Background: in a gas-driven pump, each rubber diaphragm is clamped at its centre between two plates. This is the one on the gas side.

Requirements, from the common axis:
- The outer plate is 88 mm across. Its 24 mm hub passes through the diaphragm and bears on this part; its M10 stud goes on into the rod.
- On the gas side a copper washer, 16 mm across, sits between this part and the rod.
- A rubber bumper, 48 mm outside, stops the stroke against this part. It rests on a housing face that starts at 26 mm diameter. Worst force 9.8 kN, from hub to bumper.
- A 5 mm plunger touches the gas side at a radius of 32 mm and needs a flat there.
- At full stroke the part enters a recess 92 mm across.
- The diaphragm rolls over the edge at every stroke and must not be cut.
- Damp natural gas; 4,000 a year.

The stop force sets the thickness. It comes in at the hub, at a mean radius of about 9 mm, and leaves through the bumper at about 19 mm. The moment across a diameter is 9,800 × 10/π = 31 N·m. A 5 mm plate, 77.5 mm wide without its bore, has a section modulus of 323 mm³, so the average is 97 MPa. The edge of the bore sees more, hence S355 steel.

It is blanked and pierced from sheet, its rim is pressed over, its edge is turned, and it is zinc plated against damp.

The diameter is 88 mm to match the outer plate, which leaves 2 mm all round in the recess. From a radius of 38 mm the rim leans 20 degrees away from the diaphragm, through a 15 mm bend, so the rubber begins its roll on a curve. That bend alone turns only 20 degrees, and rubber that folds further would bear on a sharp, blanked corner and could be cut. So the rim's corner on the diaphragm side has a smooth 2 mm radius all round, which leads the rubber through the other 70 degrees to the upright edge, and the one on the gas side is deburred. The gas side stays flat past the plunger. The bore is 10.5 mm, to clear the stud.

The part in CadQuery (millimetres):

```python
"""Inner plate. A pressed dish whose rim curves away from the diaphragm"""

from math import cos, radians, tan
import cadquery as cq

PLATE_R = 44
PLATE_BORE = 5.25
INNER_PLATE = 5


def dish(reach):
    """The corners of the inner plate's two faces, from the bend out to a radius."""
    bend, t, lean = PLATE_R - 6, INNER_PLATE, radians(20)
    rim = t - (reach - bend) * tan(lean)
    return [(bend, t), (reach, rim)], [(bend - t * tan(lean / 2), 0), (reach, rim - t / cos(lean))]


outside, inside = dish(PLATE_R)
plate = (
    cq.Workplane("XZ")
    .polyline([(PLATE_BORE, INNER_PLATE), *outside, *inside[::-1], (PLATE_BORE, 0)])
    .close()
    .revolve(360, (0, 0), (0, 1))
)

# Round the bend on both faces
plate = plate.faces("|Z").faces(">Z").edges(cq.selectors.RadiusNthSelector(-1)).fillet(3 * INNER_PLATE)
plate = plate.faces("|Z").faces("<Z").edges(cq.selectors.RadiusNthSelector(-1)).fillet(2 * INNER_PLATE)

# Round the rim's corner that the diaphragm folds over; the one on the gas side is only deburred
plate = plate.edges(cq.selectors.RadiusNthSelector(-1)).edges(">Z").fillet(2)

result = plate
```
